This part closes the front of the hopper frame on a bottle-sorting machine. Measure from the frame's lower left corner, x to the right and z up. The frame face is 840 wide and 710 high. Behind it are posts at x 3–43 and 800–840, and rails at z 0–40 and 670–710.

A removable service panel, 680 x 455 and 1.5 thick, sits centred at x 420, z 327, and its edges should not stand proud. Its backing frame, 730 x 505 outside, lies directly behind your part. Two conveyor brackets bolt through to the top rail at x 37, 69, 799 and 831, z 690. The rail's M6 inserts there have heads 9.9 across and 0.6 high. A rating plate with four 4 mm fixings at 86 x 70 is centred at x 429, z 640.

Dry indoor hall, knocks from trolleys. 60 a year.

The sheet has to cover the frame, leave the panel removable and let the conveyor brackets sit flat. I laser-cut it from 2 mm DC01 and leave it flat. The posts, rails and panel frame behind it give the stiffness, so folds would only get in the way of welding.

The window is 686 x 461, which leaves 3 mm round the panel for paint and weld pull. The backing frame still overlaps the sheet by 22 on every side, enough to weld it on. At 2 mm the sheet is thicker than the panel, which therefore lies 0.5 below the surface.

The four bracket holes are 11 mm, not M6 clearance, so the insert heads sit inside them. The brackets then clamp on the sheet itself and not on four small heads. The last hole leaves only 3.5 mm to the edge, which is acceptable because the sheet is clamped there and carries no pull. The rating plate gets four 4.2 holes. With the plate's middle at z 640, the upper two would be of no use: they would lie at z 675, in front of the top rail, which begins at z 670 and has no holes there. I therefore set the plate and its four holes 15 lower than the brief does, with the middle at z 625, and ask the lead engineer to accept that height. The holes sit at z 590 and 660, with their middles 10.5 from the panel frame below and 10 from the rail above.

CAD program (build123d, mm):

```python
"""Front skin. Here z counts from the floor, so the frame's lower left corner lies at z = 110; y runs to the rear from the sheet's front face."""

from build123d import *

GROUND = 110  # floor to the underside of the frames
TUBE = 40
SHEET = 2  # thickness of this sheet
HOPPER_W = 840
APRON_TOP = 820  # top of the front skin
PANEL_W, PANEL_H, PANEL_Z, PANEL_GAP = 680, 455, 437, 3  # service panel
RATING_HOLES = (86, 70, 429, 735)  # pitches and middle of four holes in the front skin, between the panel frame and the top rail
MOUNTS_X = (53, 815)
MOUNT_T = 6
MOUNT_PITCH = 32
HIGH = (Align.CENTER, Align.CENTER, Align.MAX)
FRONT = Rot(90, 0, 0)
ORIGIN = Location()


def seats(way, *points, at=ORIGIN):
    """Seats of screws and fittings: the origin lies under the head, z points out of the work."""
    return [at * Pos(*p) * way for p in points]


def block(x0, x1, y0, y1, z0, z1, mode=Mode.ADD):
    with Locations(((x0 + x1) / 2, (y0 + y1) / 2, (z0 + z1) / 2)):
        Box(abs(x1 - x0), abs(y1 - y0), abs(z1 - z0), mode=mode)


def holes(sites, d, depth):
    with Locations(*sites):
        Cylinder(d / 2, depth, align=HIGH, mode=Mode.SUBTRACT)


MOUNT_LOWER = seats(FRONT, *[(x + s * MOUNT_PITCH / 2, -MOUNT_T, APRON_TOP - TUBE / 2) for x in MOUNTS_X for s in (-1, 1)])

with BuildPart() as skin:
    block(0, HOPPER_W, 0, SHEET, GROUND, APRON_TOP)
    with BuildSketch(Plane.XZ):
        with Locations((HOPPER_W / 2, PANEL_Z)):
            RectangleRounded(PANEL_W + 2 * PANEL_GAP, PANEL_H + 2 * PANEL_GAP, 3)
        with Locations(RATING_HOLES[2:]):
            with GridLocations(*RATING_HOLES[:2], 2, 2):
                Circle(2.1)
    extrude(amount=-SHEET, mode=Mode.SUBTRACT)
    holes(MOUNT_LOWER, 11, MOUNT_T + SHEET)  # round the heads of the rivet nuts

result = skin.part
```
